Light leaking from the rear of a laser tube passes through two 5 mm glass cubes, which send it down to two photodiodes on a circuit board; this part, 200 a year, holds the cubes above the board and shuts out other light, including that of a status lamp on the same board. The beam runs 15.4 mm above the board, the cemented pair of cubes lies 1 to 11 mm behind the tube's end face, and 3 mm of height stays free over the board around the photodiodes. The tube ends in an 8 mm metal terminal, over which the part is pushed lengthwise; a clip on the terminal begins 4.5 mm ahead of the end face, a light guide stands 15 mm behind it, and the tube runs near 70 °C.

Stray light would upset the comparison of the two photodiodes, so the cubes sit in a hood that is open only toward the board and the tube. It is milled from black phenolic laminate, which takes cement and insulates: it can lie straight on the board and close to the terminal.

The nest's roof is 15.4 + 2.5 = 17.9 mm above the board, which puts the cubes' centres on the beam. They seat against the roof, the rear wall and one side. A cutter leaves round corners that would hold square glass off, so two 3.2 mm drilled holes relieve the rear ones. Below, a wider space 3 mm high clears the photodiodes.

A 10 mm hole passes the terminal with 1 mm all round and overlaps it by 3 mm, leaving light only a narrow ring. The hood is 17 mm long, 1 mm short of the light guide and 1.5 mm short of the clip. A 7 mm high foot takes two M3 screws from under the board.

CAD program (CadQuery, mm):

```python
"""Sampler bracket. A hood over cubes and photodiodes, shut by the board below and by the tube's terminal in front.

The origin lies on the board's top, under the beam and 6 mm behind the tube's end face, where the two cubes meet; +x points to the tube.
"""

import cadquery as cq

HEAD_Z = 27
ROUND = 6
TOP_LEDGE = 1
CREASE = ROUND + TOP_LEDGE
FLOOR_Z = HEAD_Z + CREASE
BEAM_Z = 55
BOARD_T = 1.6
BOARD_R = 2
SPACER_H = 4
CONTROL_Z = FLOOR_Z + SPACER_H
CUBE = 5
NEST_R, RELIEF_D, RELIEF_IN = 2.1, 3.2, 1  # cemented rows of cubes lie in the relieved corners of a nest
SAMPLER_Z = CONTROL_Z + BOARD_T
SAMPLER_H = 22
SAMPLER_ROOM_H = 3
SAMPLER_HOOD, SAMPLER_ROOM, SAMPLER_NEST = (-8, -7, 9, 7), (-6, -5, 7.2, 5), (-CUBE, -4.5, 7.2, CUBE / 2)
SAMPLER_FOOT_Y, SAMPLER_FOOT_H, SAMPLER_SCREWS = -13.5, 7, [(-4, -10), (5, -10)]
SAMPLER_AXIS, STUB_HOLE = BEAM_Z - SAMPLER_Z, 10


def oblong(x0, y0, x1, y1, height):
    return cq.Workplane("XY").box(x1 - x0, y1 - y0, height, centered=False).translate((x0, y0, 0))


def reliefs(nest):
    """Drilled holes that clear the two rear corners of a nest."""
    return [(nest[0] + RELIEF_IN, nest[1] + RELIEF_IN), (nest[0] + RELIEF_IN, nest[3] - RELIEF_IN)]


SAMPLER_FOOT = (SAMPLER_HOOD[0], SAMPLER_FOOT_Y, *SAMPLER_HOOD[2:])

roof = SAMPLER_AXIS + CUBE / 2

above_foot = oblong(SAMPLER_HOOD[0], SAMPLER_FOOT_Y, SAMPLER_HOOD[2], SAMPLER_HOOD[1], SAMPLER_H).translate(
    (0, 0, SAMPLER_FOOT_H)
)
room = oblong(*SAMPLER_ROOM, SAMPLER_ROOM_H).edges("|Z").fillet(NEST_R)
nest = oblong(*SAMPLER_NEST, roof).edges("|Z").fillet(NEST_R)
corners = cq.Workplane("XY").pushPoints(reliefs(SAMPLER_NEST)).circle(RELIEF_D / 2).extrude(roof)
stub = cq.Workplane("YZ", origin=(CUBE, 0, SAMPLER_AXIS)).circle(STUB_HOLE / 2).extrude(SAMPLER_HOOD[2])
screws = cq.Workplane("XY").pushPoints(SAMPLER_SCREWS).circle(3 / 2).extrude(SAMPLER_FOOT_H)

result = (
    oblong(*SAMPLER_FOOT, SAMPLER_H)
    .edges("|Z")
    .fillet(BOARD_R)
    .cut(above_foot)
    .cut(room)
    .cut(nest)
    .cut(corners)
    .cut(stub)
    .cut(screws)
)
```
